Two of these stand upright on a stepper's spine and hold a rocker between them on an M10 bolt.

Requirements, with the bolt's axis as datum:

- The spine's top is 43.5 mm below the axis. It is 50 mm wide, with 3.5 mm corner radii, and the plate stands across it.
- The plates' inner faces are 53 mm apart. The bolt draws them 0.4 mm together onto a spacer tube.
- A 26 mm thrust flange of the rocker's bush rubs on the inner face.
- Pedal arms swing past, no nearer than 40 mm to either side of the axis.
- The rocker presses down with 3,000 N, shared by two plates, and friction at its ends pushes along the bolt with about 300 N.
- 100,000 a year, indoors.

The downward load is easy: 1,500 N on a 10 mm bolt in a 4 mm plate is 37.5 MPa of bearing pressure. The push along the bolt is what bends the plate. Taken as a cantilever, each plate sees 150 N x 43.5 mm = 6.5 N m at its foot, where it is 40 mm wide. At 4 mm thick that gives about 60 MPa, which S235 carries well.

So it is a flat blank from 4 mm strip, stamped in one stroke with its 10.5 mm hole, then welded on and powder coated. The plate is 44 mm wide, and 2 mm radii at the bottom corners bring the foot to 40 mm, inside the spine's 43 mm flat. The top corners have 12 mm radii, since hands can reach them. 4 mm is also thin enough for the bolt to draw the 0.4 mm shut.

The model, in OpenSCAD:

```openscad
// Rocker plate. Its hole is the origin, and y points up.

$fn = 96;

M10_CLEAR = 10.5;
TUBE_Z = 31;
BOX_H = 25;
SPINE_TOP = TUBE_Z + BOX_H / 2;
ROCKER_Z = 87;
PLATE_T = 4;
PLATE_W = 44;
PLATE_TOP = 115;
PLATE_CORNER = 12;

module corners(r, y) {
    for (side = [-1, 1])
        translate([side * (PLATE_W / 2 - r), y])
            circle(r = r);
}

module cheek() {
    linear_extrude(height = PLATE_T)
        difference() {
            hull() {
                corners(PLATE_T / 2, SPINE_TOP - ROCKER_Z + PLATE_T / 2);
                corners(PLATE_CORNER, PLATE_TOP - ROCKER_Z - PLATE_CORNER);
            }
            circle(d = M10_CLEAR);
        }
}

cheek();
```
